The last bending joint of a welding robot carries the turning tool flange. Datum: wrist centre, y the bend axis, x the tool axis.

- Forearm cheeks: inner faces at y = ±60. Swing radius 120 at most.
- Bend reducer: output face at y = −43.5, centring bore 14 mm, eight M6 on a 32 mm circle. Fixed nose 72 mm across.
- Other side: bearing 45 × 58 × 7 at y = 26 to 33; spur gear 61.5 mm across, y = 36.8 to 44; fixed nose 63 mm across beyond y = 50.
- Idler: 30 mm across, 10 mm wide at x = 42.7, y = 34 to 44, on an adjustable pin. The pin is 10 mm across beyond y = 44.5 and 6 mm at its tip, y = 29 to 33.5. Its journal is 0.2 mm eccentric, so its axis lies at z = −0.2.
- Crown wheel: 84 mm across, from x = 55.
- Flange bearing: 70 × 100 × 13 from x = 69, clamped by a retainer with M5 at (±48, ±48).
- Shaft seal: 55 × 63 × 5, x = 48 to 53.
- Torch cable: 45 mm.
- Moments 20 and 11 N m, drive peak 82 N m; the gears need grease.
- 1,000 a year.

The cable splits the job in two: an open way in the middle, and a closed grease room beside and ahead of it. A 52 mm wide channel passes the cable from the rear to the tool axis. The block is 116 mm wide, 2 mm clear of each cheek.

These rooms suit a cored sand casting. A356-T6 keeps weight off the end of the arm, and seats are bored afterwards.

Eight M6 screws bear on a 7 mm wall against the bend reducer. At 9 kN each and a friction of 0.12 they hold 8 × 9,000 × 0.12 × 0.016 = 138 N m, above the 82 N m peak. A small spigot centres the joint.

The front face ends 0.15 mm short of the flange bearing, so the retainer presses on the bearing first. An O-ring groove closes the spur gear's side. Two threaded ports let grease in and out.

CAD program (FreeCAD, mm):

```python
"""Wrist housing."""

import math
import FreeCAD as App
import Part
from FreeCAD import Vector

X, Y, Z = Vector(1, 0, 0), Vector(0, 1, 0), Vector(0, 0, 1)
ORIGIN = Vector(0, 0, 0)
STOCK = 3  # machining stock on sand castings


def outline(circles, grow=0.0, height=0.0):
    """A closed outline, anticlockwise, as a belt round circles (u, v, r)."""
    discs = [(Vector(u, v, height), r + grow) for u, v, r in circles]
    turns = []
    for (a, ra), (b, rb) in zip(discs, discs[1:] + discs[:1]):
        run = b - a
        turns.append(math.atan2(run.y, run.x) - math.acos((ra - rb) / run.Length))
    edges = []
    for k, (centre, r) in enumerate(discs):
        following, r_next = discs[(k + 1) % len(discs)]
        start, sweep = turns[k - 1], (turns[k] - turns[k - 1]) % (2 * math.pi)
        out = Vector(math.cos(turns[k]), math.sin(turns[k]), 0)
        edges.append(Part.makeCircle(r, centre, Z, math.degrees(start), math.degrees(start + sweep)))
        edges.append(Part.makeLine(centre + out * r, following + out * r_next))
    return Part.Wire(edges)


def oblong(u0, u1, v0, v1, r):
    return [(u0 + r, v0 + r, r), (u1 - r, v0 + r, r), (u1 - r, v1 - r, r), (u0 + r, v1 - r, r)]


def facing(at, axis):
    x_dir = Y if abs(axis.x) > 0.9 else X
    return App.Placement(at, App.Rotation(x_dir, axis.cross(x_dir), axis, "ZXY"))


SIDE = facing(ORIGIN, -Y)  # sketches in x and z; heights run toward -y


def pillow(plane, circles, levels):
    """An outline lofted through levels (height, grow): the housing's drafted outside."""
    solid = Part.makeLoft([outline(circles, grow, h) for h, grow in levels], True, True)
    solid.Placement = plane
    return solid


def slab(plane, circles, height):
    solid = Part.Face(outline(circles)).extrude(Z * height)
    solid.Placement = plane
    return solid


POINT = math.tan(math.radians(20))  # of a 140 degree drill
M5_PITCH, M6_CLEARANCE = 0.8, 6.6
MARK_W, MARK_DEPTH = 2, 1


def hole(at, axis, d, depth):
    return Part.makeCylinder(d / 2, depth, at - axis * depth, axis)


def bore(at, axis, d, depth, lead=0.5):
    """lead: its lead-in chamfer"""
    solids = [hole(at - axis * lead, axis, d, depth - lead)]
    if lead:
        solids.append(Part.makeCone(d / 2, d / 2 + lead, lead, at - axis * lead, axis))
    return solids


def tap(at, axis, size, pitch, depth, drilled):
    core = (size - pitch) / 2
    tip = core * POINT
    return [
        hole(at, axis, size, depth),
        hole(at - axis * depth, axis, 2 * core, drilled - depth),
        Part.makeCone(0, core, tip, at - axis * (drilled + tip), axis),
    ]


def port(at, axis, size, pitch, wall):
    return tap(at, axis, size, pitch, wall + 2 * pitch, wall + 4 * pitch)


FIT = 0.02  # off a spigot that slides into an H7 seat
WAVE17_PILOT, WAVE17_REACH, WAVE17_END = 63, 29, 16
WAVE20_PILOT, WAVE20_REACH, WAVE20_END = 72, 28, 17.5
WAVE20_CENTRING = 14
CENTRING_L = 3
BEARING_6809 = (45, 58, 7)
CROSSED_ROLLER = (70, 100, 13)
SLIM_SEAL = (55, 63, 5)
PLUG_THREAD = (10, 1)

CHEEK_R = 60
HUB_END_Y = 89
MODULE6 = 1.5
SUN = 39
IDLER = 18
GEAR6_W = 10
PIN_THROW = 0.2
MESH_SET = 0.08
IDLER_X = MODULE6 * (SUN + IDLER) / 2 - MESH_SET
WRIST_W, WRIST_FACE, TRUNNION_R, CHANNEL, BLOCK_X = 116, 82, 44, 52, 46
CHANNEL_END, FLOOR6_X = 45, 53  # the wall between the cable's channel and the gear room
WRIST_END = WRIST_FACE - 0.15  # short of a bearing of the least width too, so that the retainer's ears spring down and clamp it
OUTPUT5_Y = WAVE20_END - HUB_END_Y + WAVE20_REACH
OUTPUT6_Y = HUB_END_Y - WAVE17_END - WAVE17_REACH
GEAR6_Y = OUTPUT6_Y - GEAR6_W
BEARING6_X = WRIST_FACE - CROSSED_ROLLER[2]
TOOL_BORE = 50
RETAINER_T = 6
RETAINER_SPOTS = [Vector(WRIST_END, y, z) for y in (-48, 48) for z in (-48, 48)]
RETAINER_BOLT_L = 16
RETAINER_TAP = RETAINER_BOLT_L - (RETAINER_T + WRIST_FACE - WRIST_END) + 2 * M5_PITCH
OUTPUT5_PCD, OUTPUT5_COUNT, OUTPUT5_GRIP = 32, 8, 7
PIN_END = Vector(IDLER_X, WRIST_W / 2, -PIN_THROW)
PIN_HEAD_D = 10
PIN_TIP_D = 6
PIN_L = WRIST_W / 2 - CHANNEL / 2 - 3
PIN_LOCK_AT = Vector(IDLER_X, 51.5, -PIN_THROW + PIN_HEAD_D / 2)
SUN_GROOVE_D = 66.4
SUN_GROOVE_W = 2.7
SUN_GROOVE_Y = 52

NOSE_ROOM = bore(Y * (-WRIST_W / 2), -Y, WAVE20_PILOT + 2, WRIST_W / 2 + OUTPUT5_Y)
SUN_ROOM = bore(Y * (WRIST_W / 2), Y, WAVE17_PILOT + 0.4, WRIST_W / 2 - GEAR6_Y + 0.5)
SUPPORT_SEAT = bore(Y * (GEAR6_Y - 0.5), Y, BEARING_6809[1] - 0.02, GEAR6_Y + 0.5 - CHANNEL / 2)
SUN_GROOVE = bore(Y * (SUN_GROOVE_Y + SUN_GROOVE_W), Y, SUN_GROOVE_D, SUN_GROOVE_W, 0)
PIN_HOLES = [
    hole(PIN_END, Y, PIN_HEAD_D, WRIST_W / 2 - OUTPUT6_Y + 0.5),
    hole(PIN_END, Y, PIN_TIP_D, PIN_L + 4),
]
PIN_LOCK_WAY = hole(PIN_LOCK_AT + Z * 45, Z, 5.5, 34)
PIN_LOCK_TAP = tap(PIN_LOCK_AT + Z * 11, Z, 5, M5_PITCH, 13, 14.5)
# grease in at the spur gear, out at the crown wheel
WRIST_PORTS = port(Vector(0, 42, TRUNNION_R + 2), Z, *PLUG_THREAD, 17) + port(Vector(60, 0, WRIST_W / 2 + 1), Z, *PLUG_THREAD, 14)
WRIST_MARK = slab(
    facing(Y * (MARK_DEPTH - WRIST_W / 2), -Y),
    [(CHEEK_R - 3, 0, MARK_W / 2), (WRIST_FACE - 10, 0, MARK_W / 2)],
    MARK_DEPTH + 1,
)
OUTPUT5_RECESS = bore(Y * (1 - CHANNEL / 2), Y, 45, 1 - OUTPUT5_Y - OUTPUT5_GRIP - CHANNEL / 2, 0)
BEARING6_SEAT = bore(X * WRIST_END, X, CROSSED_ROLLER[1], WRIST_END - BEARING6_X)
CROWN_ROOM = bore(X * BEARING6_X, X, 92, BEARING6_X - FLOOR6_X, 0)
SEAL6_SEAT = bore(X * FLOOR6_X, X, SLIM_SEAL[1], SLIM_SEAL[2])
CABLE_WAY = bore(X * (FLOOR6_X - SLIM_SEAL[2]), X, SLIM_SEAL[0] + 1, 5, 0)
IDLER_ROOM = slab(
    facing(X * (IDLER_X - 16), X),
    oblong(GEAR6_Y - 0.5, OUTPUT6_Y + 0.5, -19, 19, 5.2),
    BEARING6_X - IDLER_X + 16,
)

OUTPUT5_HOLES = []
for k in range(OUTPUT5_COUNT):
    angle = math.radians(22.5 + 360 * k / OUTPUT5_COUNT)
    spot = Vector(OUTPUT5_PCD / 2 * math.cos(angle), OUTPUT5_Y + OUTPUT5_GRIP, OUTPUT5_PCD / 2 * math.sin(angle))
    OUTPUT5_HOLES.append(hole(spot, Y, M6_CLEARANCE, OUTPUT5_GRIP))

RETAINER_TAPS = []
for spot in RETAINER_SPOTS:
    RETAINER_TAPS += tap(spot, X, 5, M5_PITCH, RETAINER_TAP, RETAINER_TAP + 2 * M5_PITCH)


def wrist_skin():
    half = WRIST_W / 2 + 2
    trunnion = pillow(SIDE, [(0, 0, TRUNNION_R), (60, -40, 10), (60, 40, 10)], [(-half, 0), (0, 1.7), (half, 0)])
    front = pillow(
        SIDE,
        [(BLOCK_X + 14, -44, 13), (WRIST_FACE, -53, 4), (WRIST_FACE, 53, 4), (BLOCK_X + 14, 44, 13)],
        [(-half, -0.6), (0, 1), (half, -0.6)],
    )
    return trunnion.fuse(front).removeSplitter()


def wrist_channel():
    floor = FLOOR6_X + STOCK
    return [
        slab(App.Placement(Vector(0, 0, -80), App.Rotation()), oblong(-70, CHANNEL_END, -CHANNEL / 2, CHANNEL / 2, 4), 160),
        Part.makeCylinder(TOOL_BORE / 2 - 2, floor - 30, X * 30, X),
        Part.makeCylinder(43, WRIST_FACE + 25 - floor, X * floor, X),
    ]


def centring_spigot(at, axis):
    """From the face at the point given into the centring bore of a strain wave unit's output."""
    r = (WAVE20_CENTRING - FIT) / 2
    shank = Part.makeCylinder(r, CENTRING_L - 0.5, at, axis)
    return shank.fuse(Part.makeCone(r, r - 0.5, 0.5, at + axis * (CENTRING_L - 0.5), axis))


wrist = wrist_skin().cut(wrist_channel())
wrist = wrist.common(Part.makeBox(WRIST_END + 70, WRIST_W, 140, Vector(-70, -WRIST_W / 2, -70))).removeSplitter()
for room in (NOSE_ROOM, SUN_ROOM, SUPPORT_SEAT, BEARING6_SEAT, CROWN_ROOM, SEAL6_SEAT, CABLE_WAY, [IDLER_ROOM]):
    wrist = wrist.cut(room)
wrist = wrist.removeSplitter()
wrist = wrist.fuse(centring_spigot(Y * OUTPUT5_Y, -Y)).removeSplitter()
for feature in ([PIN_HOLES[0]], SUN_GROOVE, OUTPUT5_RECESS, OUTPUT5_HOLES, RETAINER_TAPS, [WRIST_MARK]):
    wrist = wrist.cut(feature)
for feature in ([PIN_HOLES[1]], [PIN_LOCK_WAY], PIN_LOCK_TAP, WRIST_PORTS):
    wrist = wrist.cut(feature)

result = wrist.removeSplitter()
Part.show(result)
```
